A small worm gearmotor stands on a round pillar and turns a vertical screw below it. The two don't share a hole pattern, so we need a part between them.

Everything is measured from the screw's axis. The pillar is 46 mm across, with through holes for three M3 screws at (0, 19.5), (0, −19.5) and (−19.5, 0); these are driven from above and their heads are 5.5 mm wide. Its top is hollow to radius 16 and 2.5 mm deep, with a 1 mm chamfer round the outer edge. The motor's base covers x −15 to 31 and y ±16. It has M3 threads in its underside at x −9 and 24, y ±9, and a locating boss 12 mm across and 2.5 mm long round its shaft.

The motor weighs 0.2 kg and reacts 0.35 N m. It sits inside a closed housing that can get damp. 500 a year.

Two hole patterns and no height to bridge call for a flat plate, laser-cut from mild steel and zinc plated against damp.

I choose 2.66 mm sheet because the motor's boss is 2.5 mm long: it centres in a 12.2 mm hole and doesn't stick out below. The load hardly matters at this thickness. The three pillar screws have their common centre at x −6.5, and about it 0.35 N m puts 7 N on each of the two side screws and 4.5 N on the third.

The motor is screwed on first, from below, through four 3.4 mm holes. This takes M3x8 button heads, 5.7 mm wide and 1.65 mm high; cap heads are 3 mm high and would strike the hollow's floor. The two screw heads near the axis drop into the pillar's hollow, and the far two clear its chamfered edge by about 0.3 mm. The three pillar screws then go down beside the motor, with about 0.7 mm between their heads and its sides.

The outline is 54 × 48 mm. It follows the pillar with large corners at one end, and runs out to x 30 at the other to carry the motor's far screws.

CAD program (CadQuery, mm):

```python
"""Motor plate."""

import cadquery as cq

SHEET = 2.66
WORM_HOLES = [(x, y) for x in (-9, 9) for y in (-9, 24)]
LANTERN_D = 46
LANTERN_SCREW_R = 19.5

LANTERN_SCREWS = [(0, LANTERN_SCREW_R), (-LANTERN_SCREW_R, 0), (0, -LANTERN_SCREW_R)]
LIFT_MOTOR_HOLES = [(y, x) for x, y in WORM_HOLES]

result = (
    cq.Workplane("XY", origin=(-LANTERN_D / 2 - 1, 0, 0))
    .box(LANTERN_D / 2 + 1 + 30, LANTERN_D + 2, SHEET, centered=(False, True, False))
    .edges("|Z and <X")
    .fillet(20)
    .edges("|Z and >X")
    .fillet(6)
    .faces(">Z")
    .workplane(origin=(0, 0, 0))
    .pushPoints(LIFT_MOTOR_HOLES + LANTERN_SCREWS)
    .hole(3.4)
    .faces(">Z")
    .workplane(origin=(0, 0, 0))
    .hole(12.2)
)
```
